The nose camera of a toy quadcopter is set by hand between level and straight down, and must stay there in flight. Datum: the tilt axis, along y; the lens looks along -x; mm.
- Camera: barrel 5 across and 2.6 long, square body 8 x 8 x 2.4 behind it, flat lead to the rear.
- Two ears with inner faces at y ±10.7. Pins 2.4 across reach in from them to y ±7.8.
- O-rings 4 x 1.2 lie round the pins, between ears and housing, as the brake.
- A rear cap closes it at x 2.6, section 19.8 x 13.8 with 2.2 corners. Its spigot, 17.5 x 11.7, reaches 0.8 into the housing.
- Upper stop: a fin at x -5.3, z 6.9, met when level. Lower stop: a fin 6.85 behind the axis, 10.5 to 14.5 below it, met when looking down.
- The ground is 22.5 below the axis.
- 300,000 a year.

The housing is a box open at the rear, so the camera and its lead go in from behind. I mould it in ABS, drawn along the lens's axis, with 1.1 mm walls and 0.6° of draft.

Its face lies 17 mm ahead of the axis, which leaves 5.5 mm to the ground when it looks straight down. Top and underside are plain faces that meet the two stops.

On each side a trunnion, 4 mm across and 0.6 mm long, carries the O-ring. The gap to the ear is under 0.9 mm and the cord 1.2 mm, so the ring stays squeezed and brakes the tilt. The 2.6 mm holes turn freely on the pins. Trunnions and holes lie across the draw and take two slides.

Inside, a boss guides the barrel and four small fins hold the square body upright, so the picture isn't tilted. The face is 1.5 mm thick, 1.1 mm in its sunk panel, with a conical opening for the lens.

The part in FreeCAD (millimetres):

```python
"""Camera housing."""

import math
import FreeCAD as App
import Part
from FreeCAD import Vector

WALL = 1.1
RIB_DRAFT = 0.6
RIB = 1.0
LEAST_DRAFT = 0.5
SEAM = 0.1
LEAD_IN = 0.3  # chamfer at the mouth of a seat
SIDES = (-1, 1)
CAMERA_L = 17
CAMERA_W = 19.8
CAMERA_H = 14
CAMERA_R = 2.2
CAMERA_RIM = 2.6
CAMERA_PANEL, LENS_RING_D, LENS_HOLE_D, CAMERA_FACE_T = (13.5, 9.5), 5.6, 2.6, 1.5
TILT_PIN_D = 2.4
TILT_PLAY = 0.2
TRUNNION_D = 4
TRUNNION_L = 0.6
SENSOR_W = 8
BARREL_D = 5
BARREL_L = 2.6

X = Vector(1, 0, 0)


def tan(degrees):
    return math.tan(math.radians(degrees))


def rectangle(w, h, z):
    """A rectangular wire about the z axis."""
    x, y = w / 2, h / 2
    return Part.makePolygon([Vector(-x, -y, z), Vector(x, -y, z), Vector(x, y, z), Vector(-x, y, z), Vector(-x, -y, z)])


def rounded_rectangle(x, w, h, r):
    """A wire across the x axis, w along y and h along z."""
    a, b = w / 2, h / 2
    k = r * (1 - math.sqrt(0.5))

    def line(y0, z0, y1, z1):
        return Part.LineSegment(Vector(x, y0, z0), Vector(x, y1, z1)).toShape()

    def arc(y0, z0, y1, z1, y2, z2):
        return Part.Arc(Vector(x, y0, z0), Vector(x, y1, z1), Vector(x, y2, z2)).toShape()

    return Part.Wire([
        line(-a + r, -b, a - r, -b),
        arc(a - r, -b, a - k, -b + k, a, -b + r),
        line(a, -b + r, a, b - r),
        arc(a, b - r, a - k, b - k, a - r, b),
        line(a - r, b, -a + r, b),
        arc(-a + r, b, -a + k, b - k, -a, b - r),
        line(-a, b - r, -a, -b + r),
        arc(-a, -b + r, -a + k, -b + k, -a + r, -b),
    ])


def lengthwise(profile, x0, x1):
    """A profile of (y, z) points drawn out from x0 to x1."""
    points = [Vector(x0, y, z) for y, z in profile]
    return Part.Face(Part.makePolygon(points + points[:1])).extrude(Vector(x1 - x0, 0, 0))


def tilt_bore(s, y0, y1, d):
    return Part.makeCylinder(d / 2, y1 - y0, Vector(0, s * y0, 0), Vector(0, s, 0))


def camera_seat(floor):
    """A boss for the barrel of a camera module, and four fins that set its square body upright."""
    side, top = SENSOR_W / 2 + 0.02, BARREL_L + 1.2
    fin = [(1, floor), (side + RIB, floor), (side + RIB, top), (side + LEAD_IN, top), (side, top - LEAD_IN), (side, BARREL_L - SEAM), (1, BARREL_L - SEAM)]
    width = 2 * (side + RIB) - 0.1
    spread = 2 * (top - floor) * tan(LEAST_DRAFT)
    drafted = Part.makeLoft([rectangle(RIB + spread, width + spread, floor), rectangle(RIB, width, top)], True, True)
    boss = Part.makeCylinder((BARREL_D + 2.2) / 2, BARREL_L - floor, Vector(0, 0, floor))
    fins = []
    for s in SIDES:
        shape = lengthwise([(s * y, z) for y, z in fin], -RIB, RIB).common(drafted)
        for x in (-BARREL_D / 2, BARREL_D / 2):
            fins.append(shape.translated(Vector(x, 0, 0)))
    return boss.multiFuse(fins).removeSplitter()


def camera_box(x0, x1, by=0):
    """The housing's rounded section, drafted toward the lens."""
    sections = []
    for x in (x0, x1):
        less = 2 * (by + (CAMERA_RIM - x) * tan(RIB_DRAFT))
        sections.append(rounded_rectangle(x, CAMERA_W - less, CAMERA_H - less, CAMERA_R - less / 2))
    return Part.makeLoft(sections, True, True)


front = Vector(-CAMERA_L, 0, 0)
inner = Vector(CAMERA_FACE_T - CAMERA_L, 0, 0)

housing = camera_box(-CAMERA_L, CAMERA_RIM)
housing = housing.makeFillet(0.7, [e for e in housing.Edges if e.CenterOfMass.x < -CAMERA_L + 0.01])
housing = housing.cut(camera_box(CAMERA_FACE_T - CAMERA_L, CAMERA_RIM, WALL))

panel = Part.Face(rounded_rectangle(-CAMERA_L, *CAMERA_PANEL, 1.5)).extrude(Vector(0.4, 0, 0))
housing = housing.cut(panel.cut(Part.makeCylinder(LENS_RING_D / 2, 0.4, front, X)))

seat = camera_seat(0).transformed(App.Placement(inner, App.Rotation(Vector(0, 1, 0), 90)).toMatrix())
housing = housing.fuse(seat).removeSplitter()

lens_r = (LENS_HOLE_D + 0.8) / 2
housing = housing.cut(Part.makeCylinder((BARREL_D + SEAM) / 2, 5 - CAMERA_FACE_T, inner, X))
housing = housing.cut(Part.makeCone(lens_r, lens_r - CAMERA_FACE_T * tan(15), CAMERA_FACE_T, front, X))

housing = housing.multiFuse([tilt_bore(s, CAMERA_W / 2 - WALL / 2, CAMERA_W / 2 + TRUNNION_L, TRUNNION_D) for s in SIDES]).removeSplitter()
for s in SIDES:
    housing = housing.cut(tilt_bore(s, 5, CAMERA_W, TILT_PIN_D + TILT_PLAY))

result = housing.removeSplitter()
Part.show(result)
```
